Two angular contact bearings, 50 x 72 x 12 mm, carry the joint between a rover's two bodies. They are a matched pair, set back to back, and their preload is ground into them. A spacer must hold their outer rings apart without altering it.

- Housing bore: 72 mm.
- Facing sides of the two bearings: 68 mm apart.
- Only the outer ring may be touched; its face runs from 66 to 72 mm diameter.
- A second sleeve of the same nominal length, 57 mm outside, turns within it between the inner rings.
- Thrust up to 4 kN.
- Sealed and greased space.
- Two a year.

What matters is not the length itself but that it equals the inner sleeve's. The preload is only a few thousandths of a millimetre deep: one hundredth of difference can already slacken the pair, and a few can overload it. So I turn the spacer from tube to 68 mm, part it off, and lap it at the bench together with the inner sleeve until both are the same within 0.002 mm.

The outside is 71.9 mm, which slides into the bore and keeps the sleeve centred. The bore is 67 mm: it stays on the outer ring's face and leaves 5 mm round the turning sleeve. Less the 0.3 mm edge chamfers, the end faces have about 467 mm², so 4 kN presses with 9 MPa. Plain 6061 is enough for that, and in grease it needs no coating, which would only upset the lapped length.

CAD program (CadQuery, mm):

```python
"""Roll spacer."""

import cadquery as cq

ROLL_BEARING = (50, 72, 12)
ROLL_BEARINGS_Z = (-105, -25)


def sleeve(bore, outside, length, edge=0.3):
    return (
        cq.Workplane("XY")
        .circle(outside / 2)
        .extrude(length)
        .edges("%CIRCLE")
        .chamfer(edge)
        .faces(">Z")
        .workplane()
        .hole(bore)
    )


ROLL_SPACER_L = ROLL_BEARINGS_Z[1] - ROLL_BEARINGS_Z[0] - ROLL_BEARING[2]  # lapped together with the inner sleeve to one length, so the matched bearings keep their own preload

result = sleeve(67, ROLL_BEARING[1] - 0.1, ROLL_SPACER_L)
```
